A fixture of 25 kg rides on this piece, which joins it to two guide blocks inside a slotted body. Heights count from the machine bed: the blocks' tops are at 22.5 mm, each 60 mm wide, 53 mm apart along the travel, with four screws on 26 x 53 mm. The slot is 33 mm wide between lips from 50 to 53.8 mm high; below them the room is 56 mm wide, and 65 mm below 28.5 mm. Two belt strands on edge, 19 mm over their backs, run between 23.5 and 48.5 mm. One passes through; the other is cut, and ends in a holder on each end face of this piece, with two M4 screws 18 mm off the middle on that strand's side, at 26.5 and 43.5 mm. A 40 mm wide sealing band arches through with its crest at 64.1 mm, over a 3 mm rod at each end. A cap at each end guides it, on two M3 screws 54 mm apart at 61.5 mm. Midway between the blocks, a magnet for position switches, 10 x 5 mm and 10 high, hangs under each foot, 27 mm off the middle. Fixtures use four M8 threads on 60 x 58 mm with 6 mm pins, no higher than 75 mm. Roll reaches 207 N·m and belt thrust 440 N; 1,000 a year.

Belt and band both run lengthwise, so an extrusion in 6061-T6 gives their passages: a channel 21.5 wide for the belt, and a tunnel 42 x 6.7 that clears the band's crest by 1.4. Feet, top and ends are then machined.

The neck is 31 wide, 1 mm clear of each lip. The top ends at 68, which leaves 2.5 over the tunnel. The M8 threads stand beside the tunnel, 4 mm from it, and can use the full 13 mm.

Kerbs 60.1 apart hold the 60 mm blocks against yaw, so the small block screws needn't. In roll each foot takes 207,000/53 = 3.9 kN, 13.4 mm off the middle of a 4.9 mm web beside the channel's roof. That is 123 MPa in bending and 8 MPa in tension if the blocks don't tie the feet. The 3.8 mm tunnel floor beside the neck may reach 200 MPa under a flexible fixture. Both need a proof load. 6063-T6, which is easier to extrude, is only sure to bear 170 MPa before it yields, 30 MPa too little for the floor under such a fixture. So the extrusion is in 6061-T6, with 240 MPa, which leaves the floor 40 MPa. It goes through a hollow die more slowly, and costs more.

The model, in CadQuery:

```python
"""Table."""

import cadquery as cq

PITCH = {3: 0.5, 4: 0.7, 5: 0.8, 6: 1.0, 8: 1.25}
TAP_DEPTH = {3: 10, 4: 11, 5: 13, 6: 13}  # of blind threads
LEAD_IN = 0.4
SEAT_Z = 5.5
PIN_SLOT = 7
GUIDE_H = 17
BLOCK_X = (-26.5, 26.5)
BLOCK_HOLES = [(x, y) for x in (-13, 13) for y in (-26.5, 26.5)]
TABLE_L, TABLE_W, TABLE_TOP, TABLE_UNDER, TABLE_R = 106, 74, 68, 55, 1.5
WORK_Y = 29
WORK_HOLES = [(x, y) for x in (-30, 30) for y in (-WORK_Y, WORK_Y)]  # M8, 60 x 58
WORK_PIN, WORK_PIN_DEPTH = 6, 7  # 6 H9 hole and slot
FOOT_Z, FOOT_T, LEG_W, SHOULDER_Z, NECK_W = SEAT_Z + GUIDE_H, 5, 48, 49, 31
FOOT_W, BLOCK_SEAT, KERB_H = 63.5, 60.1, 1.5  # a kerb on each foot holds the blocks against yaw
CHANNEL_W, CHANNEL_Z = 21.5, 50  # the uncut belt strand passes here
TUNNEL_W, TUNNEL_Z, TUNNEL_R = 42, (58.8, 65.5), 0.8  # the band passes here, over a floor that needs 6061-T6
SLIDER_L = 48
SLIDER_Z = 57.8
SLIDER_SLOT = 3.1
MAGNET_L = 10
MAGNET_Y, MAGNET_SLOT, MAGNET_IN = 27, 5.1, 3
CAP_SCREW_Y = 27
CAP_SCREW_Z = 6.5
HOLDER_SCREWS = [(-18, 26.5), (-18, 43.5)]


def both_sides(half):
    """A symmetric outline from the corners of its right half, listed from the bottom up."""
    return half + [(-u, v, r) for u, v, r in reversed(half)]


def outline(corners):
    """A sketch through corners (u, v, radius), counterclockwise."""
    points = [(u, v) for u, v, _ in corners]
    sketch = cq.Sketch().polygon(points + points[:1])
    for u, v, r in corners:
        if r:
            sketch = sketch.reset().vertices(cq.selectors.NearestToPointSelector((u, v, 0))).fillet(r)
    return sketch.reset()


def core_hole(size):
    """The tap drill and its depth: a blind thread is drilled three pitches deeper than it is tapped."""
    return round(size - PITCH[size] + 0.01, 1), TAP_DEPTH[size] + 3 * PITCH[size]


def tapped(body, points, size, inward):
    """A blind metric thread at each point (y, z) of an end face; inward is the sign of x into the body."""
    for d, depth in ((size, TAP_DEPTH[size]), core_hole(size)):
        body = body.pushPoints(points).circle(d / 2).cutBlind(inward * depth)
    return body


def table_corners():
    """The extruded section (y, z)."""
    return both_sides([
        (CHANNEL_W / 2, CHANNEL_Z, 1.5), (CHANNEL_W / 2, FOOT_Z, 0), (BLOCK_SEAT / 2, FOOT_Z, 0),
        (BLOCK_SEAT / 2, FOOT_Z - KERB_H, 0), (FOOT_W / 2, FOOT_Z - KERB_H, 0.5), (FOOT_W / 2, FOOT_Z + FOOT_T, 0.5),
        (LEG_W / 2, FOOT_Z + FOOT_T, 0.5), (LEG_W / 2, SHOULDER_Z, 1), (NECK_W / 2, SHOULDER_Z, 1), (NECK_W / 2, TABLE_UNDER, 1),
        (TABLE_W / 2, TABLE_UNDER, 0.8), (TABLE_W / 2, TABLE_TOP, 0),
    ])


table = (
    cq.Workplane("YZ", origin=(-TABLE_L / 2, 0, 0))
    .placeSketch(outline(table_corners()))
    .extrude(TABLE_L)
    .edges("|X").edges(">Z").fillet(TABLE_R)
)
tunnel = (
    cq.Workplane("XY")
    .box(TABLE_L, TUNNEL_W, TUNNEL_Z[1] - TUNNEL_Z[0])
    .edges("|X").fillet(TUNNEL_R)
    .translate((0, 0, sum(TUNNEL_Z) / 2))
)
table = table.cut(tunnel)

table = (
    table.copyWorkplane(cq.Workplane("XY", origin=(0, 0, TABLE_TOP)))
    .pushPoints(WORK_HOLES).hole(8, TABLE_TOP - TABLE_UNDER)
    .pushPoints([(0, -WORK_Y)]).cskHole(WORK_PIN, WORK_PIN + 2 * LEAD_IN, 90, WORK_PIN_DEPTH)
    .pushPoints([(0, WORK_Y)]).slot2D(PIN_SLOT, WORK_PIN, 90).cutBlind(-WORK_PIN_DEPTH)
)
table = (
    table.copyWorkplane(cq.Workplane("XY", origin=(0, 0, FOOT_Z + FOOT_T)))
    .pushPoints([(at + x, y) for at in BLOCK_X for x, y in BLOCK_HOLES])
    .hole(3, FOOT_T)
)

for end, inward in ((-TABLE_L / 2, 1), (TABLE_L / 2, -1)):
    table = table.copyWorkplane(cq.Workplane("YZ", origin=(end, 0, 0)))
    table = tapped(table, HOLDER_SCREWS, 4, inward)
    table = tapped(table, [(y, TABLE_UNDER + CAP_SCREW_Z) for y in (-CAP_SCREW_Y, CAP_SCREW_Y)], 3, inward)
    table = (
        table.pushPoints([(0, SLIDER_Z)])
        .slot2D(SLIDER_L + SLIDER_SLOT, SLIDER_SLOT)
        .cutBlind(inward * SLIDER_SLOT)
    )

table = (
    table.copyWorkplane(cq.Workplane("XY", origin=(0, 0, FOOT_Z)))
    .pushPoints([(0, -MAGNET_Y), (0, MAGNET_Y)])
    .slot2D(MAGNET_L + MAGNET_SLOT, MAGNET_SLOT)
    .cutBlind(MAGNET_IN)
)

result = table
```
